This part keeps an air bellows down on the back of a finger. Take the bellows' axis as datum, with the cloth 13 mm below it.

The part sits over a plain land of the bellows, 13.6 mm in diameter and 8 mm long, with folds rising to 22 mm at both ends. Below is a shoe already fixed to the cloth: 16.2 mm wide, 8 mm long, with rails 4 mm high and a saddle across them, 14.4 mm wide and 9.5 mm high. The rails' upper outer edges are bevelled, 0.85 mm wide and 1.5 mm high. Each rail has an outward-facing pocket at mid-length, 5.8 mm long and 0.85 mm deep, whose raked roof lies 2.3 mm above the cloth at the mouth and 2.4 mm at the back. The next finger's actuator is 24 mm away, centre to centre.

Under pressure the land lifts with 20 N. Under suction it flattens on the shoe and may widen to 15 mm. The part goes on last, by hand, with no tool near the bellows' thin wall. Indoor use; 510,000 a year.

At half a million a year and fitted by hand, this should be one moulded clip. I use PA6, whose legs can spring over the shoe and back.

It is an arch 19 mm wide and 8 mm long, open at the sole, with a room 16.4 mm wide inside. Two lips, each 5.6 mm long and 2 mm high, catch 0.75 mm under the rails. Their tops are raked by 0.15 mm, so the 20 N lift draws them inward, and a 0.3 mm lead-in helps them on.

Five ribs, 0.8 mm wide and 30° apart, bear on the land round the crown with 0.1 mm of play at mid-length. The legs have none. A land flattened to 15 mm therefore has room to widen and does not push the lips off. Core and cavity meet in the middle of the arch, so the room and ribs draft both ways. The outside has 21 shallow flutes.

CAD program (CadQuery, mm):

```python
"""Holder. Goes over a land of the bellows, between the folds, and snaps on its shoe.
Its legs have no ribs, so a land that suction flattens on its saddle has room to widen and leaves the lips hooked.
Drawn upside down: x runs along the bellows' axis, and z points from the axis to the cloth."""

import math
import cadquery as cq

CUFF_R = 6.6  # outside the roots of the folds, and the cuff at the bellows' open end as blown
HOLDER_R = 9.5
HOLDER_LENGTH = 8
FOOT = 13  # from the axis to the cloth
FOOT_BED = 0.15  # the foot beds into the cloth
FLUTES = 21
FLUTE_DEPTH = 0.3
ROOM_R = 8.2  # inside a holder
SNAP_PLAY = 0.1  # between a holder and its shoe or the bellows
SEAT_RIB, SEAT_RIB_PITCH = 0.8, 30  # ribs round a holder's crown bear on the bellows' land: their width, and the angle between them
HOLDER_RIBS = 5
LEAD_IN = 0.3
SEAT_D = 12.2  # the cuff's bore as blown
SPIGOT_D = 12.6  # of the air inlet, over which the cuff is stretched
LAND_R = CUFF_R + (SPIGOT_D - SEAT_D) / 2  # outside the plain lands between the folds, and the cuff once it is stretched over its spigot
SHOE_HALF = ROOM_R - SNAP_PLAY
LIP_END, LIP_H, CATCH, CATCH_RAKE = 2.8, 2, 0.75, 0.15  # a holder's lips: half length, height, how far they catch, and their hook
DRAFT = 1


def arch_section(x, radius, foot):
    """A holder's fluted arch across x, standing on its foot."""
    run = 2 * foot + math.pi * radius

    def rim(share, inset):
        s = share * run - foot
        turn = min(max(s / radius, 0), math.pi)
        r = radius - inset
        return r * math.cos(turn), -r * math.sin(turn) + max(-s, s - math.pi * radius, 0)

    section = cq.Workplane("YZ", origin=(x, 0, 0)).moveTo(*rim(0, FLUTE_DEPTH))
    for k in range(FLUTES):
        section = section.threePointArc(rim((k + 0.5) / FLUTES, 0), rim((k + 1) / FLUTES, FLUTE_DEPTH))
    return section.close().val()


def lean(run):
    return run * math.tan(math.radians(0.7 * DRAFT))


def arch_at(run):
    """The arch so far along from the holder's rear face, with its draft."""
    return arch_section(run - HOLDER_LENGTH / 2, HOLDER_R - lean(run), FOOT + FOOT_BED - lean(run))


def room_section(x, radius):
    """The room inside a holder across x: round at the crown, open at the sole."""
    sole = FOOT + 1
    return (
        cq.Workplane("YZ", origin=(x, 0, 0))
        .moveTo(radius, 0)
        .lineTo(radius, sole)
        .lineTo(-radius, sole)
        .lineTo(-radius, 0)
        .threePointArc((0, -radius), (radius, 0))
        .close()
        .val()
    )


def cuff_room(start, end, ribs):
    """The room for a land or cuff from a holder's face inward, between ribs that keep it round and in line."""
    inset = lean(abs(end - start))

    def rib(x, more):
        half, crest = SEAT_RIB / 2 + more, -LAND_R - SNAP_PLAY - inset + more
        return cq.Wire.makePolygon(
            [cq.Vector(x, -half, crest), cq.Vector(x, half, crest), cq.Vector(x, half, -HOLDER_R), cq.Vector(x, -half, -HOLDER_R)],
            close=True,
        )

    room = cq.Workplane(obj=cq.Solid.makeLoft([room_section(start, ROOM_R + inset), room_section(end, ROOM_R)], True))
    seat_rib = cq.Workplane(obj=cq.Solid.makeLoft([rib(start, 0), rib(end, inset)], True))
    for k in range(ribs):
        turn = (k - ribs // 2) * SEAT_RIB_PITCH
        room = room.cut(seat_rib.rotate((0, 0, 0), (1, 0, 0), turn))
    return room


def catch_section():
    """Across a holder's lip. Its top is raked, so that a pull draws it in."""
    inner, outer, top = SHOE_HALF - CATCH, ROOM_R + 0.2, FOOT - LIP_H
    nose = [(inner + LEAD_IN, FOOT), (inner, FOOT - LEAD_IN)]
    return [(inner, top - CATCH_RAKE), (outer, top), (outer, FOOT), *nose]


def catches():
    lip = cq.Workplane("YZ").polyline(catch_section()).close().extrude(LIP_END, both=True)
    return lip.union(lip.mirror("XZ"))


end = HOLDER_LENGTH / 2
result = (
    cq.Workplane(obj=cq.Solid.makeLoft([arch_at(0), arch_at(HOLDER_LENGTH)], True))
    .cut(cuff_room(-end, 0, HOLDER_RIBS))
    .cut(cuff_room(end, 0, HOLDER_RIBS))
    .union(catches())
)
```
